The flight controller's motion sensors must not feel the motors, so it rides on a small tray on four silicone balls above the drone's deck. The tray is yours.

Origin in the middle of the balls, y aft. They stand at x ±29, y ±41. Their necks take a 5.5 mm hole in a plate 1.2 mm thick, their caps are 8.8 mm across above it, and the deck is 8 mm below. The controller is 44 mm wide, 84 mm long and weighs 75 g. It is stuck down, centred, with foam tape. A radio ends at y -62, and a receiver and a second radio begin at y 59.

It sits under a cover, in damp air at -10 to 40 °C. We build 100 drones a year.

The load is under 1 N, and the balls' grooves set the thickness at 1.2 mm. The tray only needs to be flat, light and stiff enough to carry the controller as one body. Phenolic laminate does that, does not conduct if a connector touches it, and can be routed without tooling.

It measures 72 x 96 mm. That leaves 7 mm from each ball's centre to the edges, and 11 mm or more to the radios and the receiver, so the tray can swing on its balls without touching them. The balls' caps clear the controller's sides by 2.6 mm.

A window of 24 x 56 mm takes weight out of the middle. Under the controller it leaves a frame 10 mm wide at the sides and 14 mm at the ends, which is where the foam tape goes. The outer corners are rounded to 7 mm, concentric with the balls, and the window's to 5 mm.

The model, in FreeCAD:

```python
"""Controller tray."""

import FreeCAD as App
import Part
from FreeCAD import Vector

DECK_T = 1.2
TRAY, TRAY_DAMPERS, SMALL_BALL = (72, 96), [(x, y) for x in (-29, 29) for y in (-41, 41)], (10, 5.5, 8, 1.5)  # ball, neck, gap, cap
TRAY_WINDOW = (24, 56)


def posts(points, d, z0, z1):
    """Upright bosses, or holes."""
    return [Part.makeCylinder(d / 2, z1 - z0, Vector(x, y, z0)) for x, y in points]


def slab(w, h, z0, z1, radius):
    """A centred rectangular plate with rounded corners."""
    box = Part.makeBox(w, h, z1 - z0, Vector(-w / 2, -h / 2, z0))
    corners = [e for e in box.Edges if abs(e.CenterOfMass.z - (z0 + z1) / 2) < 0.01]
    return box.makeFillet(radius, corners)


tray = slab(*TRAY, 0, DECK_T, 7)
tray = tray.cut(slab(*TRAY_WINDOW, 0, DECK_T, 5))
tray = tray.cut(posts(TRAY_DAMPERS, SMALL_BALL[1], 0, DECK_T))

result = tray
Part.show(result)
```
